The flight controller of our spray drone must be kept away from rotor vibration. Please design the carrier between it and its four rubber dampers.

The controller is a 75 g box, 44 × 84 mm, held by a foam adhesive pad 34 × 70 mm at its centre. Taking that centre as datum, the dampers stand at 30 mm to each side and 40 mm fore and aft. Each has a 6 mm neck, made to snap into sheet 2 mm thick.

A hard landing reaches 10 g, so the controller pulls with about 7.5 N. The space is under a cover, but damp and traces of spray get in. One per aircraft, 100 a year.

The dampers settle the thickness: their necks take 2 mm sheet. A flat plate is therefore enough, laser-cut from 6061-T6, with no bends and no tool. It is tumbled so that no burr cuts the rubber, and anodised against the damp.

The outline is 76 × 96 mm with 8 mm corners. That leaves 5 mm of metal between each 6 mm damper hole and the edges.

A 24 × 56 mm window in the middle saves weight. It is smaller than the adhesive pad on every side, so a frame 5 to 7 mm wide still carries the pad. That is over 1,000 mm² of bond for 7.5 N, less than 0.01 MPa.

CAD program (CadQuery, mm):

```python
"""Autopilot tray."""

import cadquery as cq

CORNERS = [(-1, -1), (1, -1), (1, 1), (-1, 1)]  # front left, front right, rear right, rear left
PLATE = 2
TRAY_SIZE = (76, 96)
DAMPER_AT = (30, 40)
DAMPER_NECK = 6


def quad(x, y):
    return [(sx * x, sy * y) for sx, sy in CORNERS]


window = cq.Workplane("XY").rect(24, 56).extrude(PLATE).edges("|Z").fillet(8)
dampers = cq.Workplane("XY").pushPoints(quad(*DAMPER_AT)).circle(DAMPER_NECK / 2).extrude(PLATE)

result = (
    cq.Workplane("XY")
    .rect(*TRAY_SIZE)
    .extrude(PLATE)
    .edges("|Z")
    .fillet(8)
    .cut(window)
    .cut(dampers)
)
```
